A cable chain rises beside a gantry's upright ram and moves with it. This part joins the chain's moving end to the ram.

Datum: the centre line of the ram's front face, at the height of its screw row.
- Ram: two M6 threads in a 7 mm wall, 18 and 38 mm to the chain's side.
- A cable grommet, 31 mm across, sits on the same row, 15 mm to the other side. It must stay free.
- Chain: 90 mm wide, its middle 200 mm to the side. Its mounting face stands 6 mm ahead of the ram's. Two M6 screws enter from the front, 75 mm up and 26 mm either side of the chain's middle.
- An M6 earth screw is needed, 214 mm to the side and 12 mm down.
- Load: 100 N up or down at the chain.
- 20 a year.

The chain's face stands 6 mm ahead of the ram's, so a flat 6 mm plate bridges them with no bend. Steel gives the M6 chain screws a full diameter of thread in that thickness, with no nuts behind.

The plate is an L. A 50 mm high arm runs out from the ram, and a 90 mm wide upright carries the chain's end. The load pushes edgewise on the arm: 100 N × 172 mm = 17 N m, or 7 MPa. The two ram screws take it as a couple of about 0.9 kN over their 20 mm spacing.

The arm begins 5 mm from the centre line, which leaves 4.5 mm to the grommet's lip. The earth thread sits low in the corner, clear of the chain's bracket. The outline is laser-cut with 4 mm corners; then the plate is drilled and tapped.

The part in CadQuery (millimetres):

```python
"""Chain lug. Its back lies on x = 0, y points to the chain's side and z up. The origin is on the ram's centre line at the plate's lower edge, 25 mm below the screw row."""

import cadquery as cq

BOTH = (-1, 1)
CLEAR = {4: 4.5, 5: 5.5, 6: 6.6, 8: 9, 10: 11, 12: 13.5, 16: 17.5, 24: 26}
CHAIN_BAND = 10
CHAIN_END = 70
Z_CHAIN = dict(w=90, h=45, r=153, link=68, loop=3960, fixed=3540, moving=3530, sag=0, swivel=False)
Z_EARTH_LANE = 14
CHAIN_Y = 200
RAM_Z = 1740
LUG_Z = 1725
LUG_T = 6
LUG_SCREWS = (18, 38)


def about(size, middle=0):
    return middle - size / 2, middle + size / 2


def chain_screws(chain):
    """Across the chain, and in from its end."""
    return [(i * (chain["w"] / 2 - CHAIN_BAND - 9), CHAIN_END / 2) for i in BOTH]


LUG_SCREW_Z = LUG_Z + 25
RAM_EARTH = (CHAIN_Y + Z_EARTH_LANE, 13)

near, far = about(Z_CHAIN["w"], CHAIN_Y)
chain_end = Z_CHAIN["moving"] - RAM_Z - LUG_Z
lug = (
    cq.Workplane("YZ")
    .polyline([(5, 0), (far, 0), (far, chain_end + CHAIN_END), (near, chain_end + CHAIN_END), (near, 50), (5, 50)])
    .close()
    .extrude(LUG_T)
    .edges("|X")
    .fillet(4)
)
lug = lug.cut(
    cq.Workplane("YZ")
    .pushPoints([(y, LUG_SCREW_Z - LUG_Z) for y in LUG_SCREWS])
    .circle(CLEAR[6] / 2)
    .extrude(LUG_T)
)
lug = lug.cut(
    cq.Workplane("YZ")
    .pushPoints([(CHAIN_Y + y, chain_end + back) for y, back in chain_screws(Z_CHAIN)] + [RAM_EARTH])
    .circle(6 / 2)
    .extrude(LUG_T)
)

result = lug
```
